Behind a small service opening in a guided vehicle's side lie its motor drives, and this leaf closes it. The opening is 408 wide and 302 high in 3 mm sheet, and the leaf must lie flush in it. From the opening's lower corner on the lock side, a quarter-turn lock has its 22 mm barrel at 60 across and 187 up, and M4 screws at 60 across, 102 and 147 up. The upright hinge axis is 17 in from the opposite edge and 10 behind the sheet's back; its two 20 mm pivots join the leaf's back. The leaf opens past 100° by hand and carries no load. It works indoors in dust, and 20 are needed a year.

Flush with 3 mm sheet means a 3 mm leaf. It is a flat laser-cut blank of S355, 402 x 296 mm, with no folds, because a folded rim would run into the pivots behind it.

The 3 mm gap all round is set by the hinge side. The leaf's edge lies 14 mm from the axis and its outer face 13 mm in front, so the corner swings on a 19.1 mm radius. Where it passes the back of the surrounding sheet, 10 mm in front of the axis, it reaches 16.3 mm sideways. The opening's edge is at 17, so 0.7 mm remains. A 2 mm gap would rub.

The lock needs a 22.5 mm hole and two 4.5 mm holes. The pivots are welded to the plain back, so no fastener shows outside.

The part in CadQuery (millimetres):

```python
"""Small door. The origin is on the leaf's back, at the upper M4 screw: 60 across and 147 up from the opening's lower corner on the lock side.
x runs toward the hinge, y up, z outward."""

import cadquery as cq

SKIN_T = 3
DOORS = {"Small": ((120, 528, 380, 682), 1, 527), "Large": ((745, 1457, 226, 641), -1, 440)}  # opening, hinge side, height of the lock
DOOR_GAP = 3
LOCK_IN = 60
LOCK_RISE = 40
LOCK_SCREWS = (-45, 0)
PANEL_HOLE = 22.5
name = "Small"

(y0, y1, z0, z1), hinge, lock_z = DOORS[name]
lock_y = (y0 + LOCK_IN) if hinge > 0 else (y1 - LOCK_IN)
leaf = (
    cq.Workplane("XY")
    .center((y0 + y1) / 2 - lock_y, (z0 + z1) / 2 - lock_z)
    .rect(y1 - y0 - 2 * DOOR_GAP, z1 - z0 - 2 * DOOR_GAP)
    .extrude(SKIN_T)
    .edges("|Z")
    .fillet(2)
)
holes = (
    cq.Workplane("XY")
    .pushPoints([(0, LOCK_RISE)])
    .circle(PANEL_HOLE / 2)
    .extrude(SKIN_T)
    .pushPoints([(0, y) for y in LOCK_SCREWS])
    .circle(2.25)
    .extrude(SKIN_T)
)

result = leaf.cut(holes)
```
